Behind each round base of a wall mirror sits a hidden part that the installer screws to the wall first. Heights are from the wall; the datum is the base's centre.

- Base: hollow, with an inner lip 52 mm across and 3.5 mm high. Behind the lip it opens at 45 degrees to 59 mm. Clear height is 9 mm near the rim and more toward the middle.
- The base hooks on from above and swings flat. An M5 screw with a 90-degree cone point then comes in from directly below, 4 mm from the wall, and can reach to about 20 mm below the datum. Together they must draw the base to the wall without play.
- Wall: two 4.8 mm screws with 15 mm washers, in masonry plugs. Holes may be drilled 1.5 mm out of place.
- Load: a pull of 213 N off the wall at the upper hook.
- Damp; never seen.
- Number needed: 4,000 a year.

Two lugs bent up at 45 degrees match the base's undercut. The upper one is the hook. The screw's cone slides under the lower one and wedges the base home. Both ends are alike, so the plate can't be fitted upside down.

The lugs are 20 mm wide and span 49 mm, short enough for the lower one to pass the 52 mm lip. The body is 46 × 30 mm, with two 9 mm holes 28 mm apart. Round a 4.8 mm screw they allow 2 mm any way, and the large washers still cover them.

Thickness follows from the pull. Across the two holes 28 mm of width is left, so 2.5 mm gives a section modulus of 29.2 mm³. The pull acts 21.5 mm above the holes, and the slope's sideways push adds 2.3 mm of lever. The stress is 213 × 23.8 / 29.2 = 173 MPa, under the 235 MPa yield of mild steel.

The blank is laser-cut and both lugs are bent on a brake, with a 2.5 mm inside radius. Zinc plating is enough for a hidden part.

The part in FreeCAD (millimetres):

```python
"""Wall plate.

The origin is the middle of its wall face, 2.5 mm above the centre of the hung base; y is up, z is off the wall.
"""

from math import cos, radians, sin, tan
import FreeCAD as App
import Part
from FreeCAD import Vector

PLATE_L, PLATE_W, PLATE_H, PLATE_T = 49, 46, 30, 2.5   # over the lugs; its body
LUG_W, LUG_H, LUG_ANGLE, LUG_BEND_R, LUG_ROUND = 20, 6.5, 45, 2.5, 1   # they wedge the base to the wall
WALL_SCREW_X, WALL_HOLE = 14, 9       # 5 mm screws under large washers: 2 mm each way, to level and space the plates
LUG_RUN = 1 / tan(radians(LUG_ANGLE))
HEEL = PLATE_L / 2 - LUG_H * LUG_RUN  # where a lug's underside would meet the wall
INNER_HEEL = HEEL - PLATE_T * tan(radians(LUG_ANGLE / 2))  # the same corner on the upper side
TIP_Y = PLATE_L / 2 - PLATE_T * sin(radians(LUG_ANGLE))
TIP_Z = LUG_H + PLATE_T * cos(radians(LUG_ANGLE))


def edges_at(shape, y, z):
    """The edges centred at height z and at y or -y."""
    return [
        e for e in shape.Edges
        if abs(abs(e.CenterOfMass.y) - y) < 1e-4 and abs(e.CenterOfMass.z - z) < 1e-4
    ]


profile = [
    (-PLATE_L / 2, LUG_H), (-HEEL, 0), (HEEL, 0), (PLATE_L / 2, LUG_H),
    (TIP_Y, TIP_Z), (INNER_HEEL, PLATE_T), (-INNER_HEEL, PLATE_T), (-TIP_Y, TIP_Z),
]
points = [Vector(-LUG_W / 2, y, z) for y, z in profile]
lugs = Part.Face(Part.makePolygon(points + points[:1])).extrude(Vector(LUG_W, 0, 0))
lugs = lugs.makeFillet(LUG_BEND_R, edges_at(lugs, INNER_HEEL, PLATE_T))   # upper side of the bends
lugs = lugs.makeFillet(LUG_BEND_R + PLATE_T, edges_at(lugs, HEEL, 0))     # underside of the bends
lugs = lugs.makeFillet(
    LUG_ROUND, edges_at(lugs, (PLATE_L / 2 + TIP_Y) / 2, (LUG_H + TIP_Z) / 2)
)                                                                       # corners of the lugs

x, r = (PLATE_W - PLATE_H) / 2, PLATE_H / 2
outline = Part.Wire([
    Part.LineSegment(Vector(-x, -r, 0), Vector(x, -r, 0)).toShape(),
    Part.Arc(Vector(x, -r, 0), Vector(x + r, 0, 0), Vector(x, r, 0)).toShape(),
    Part.LineSegment(Vector(x, r, 0), Vector(-x, r, 0)).toShape(),
    Part.Arc(Vector(-x, r, 0), Vector(-x - r, 0, 0), Vector(-x, -r, 0)).toShape(),
])
body = Part.Face(outline).extrude(Vector(0, 0, PLATE_T))

plate = lugs.fuse(body).removeSplitter()
for hole_x in (WALL_SCREW_X, -WALL_SCREW_X):
    plate = plate.cut(Part.makeCylinder(WALL_HOLE / 2, PLATE_T + 2, Vector(hole_x, 0, -1)))

result = plate
Part.show(result)
```
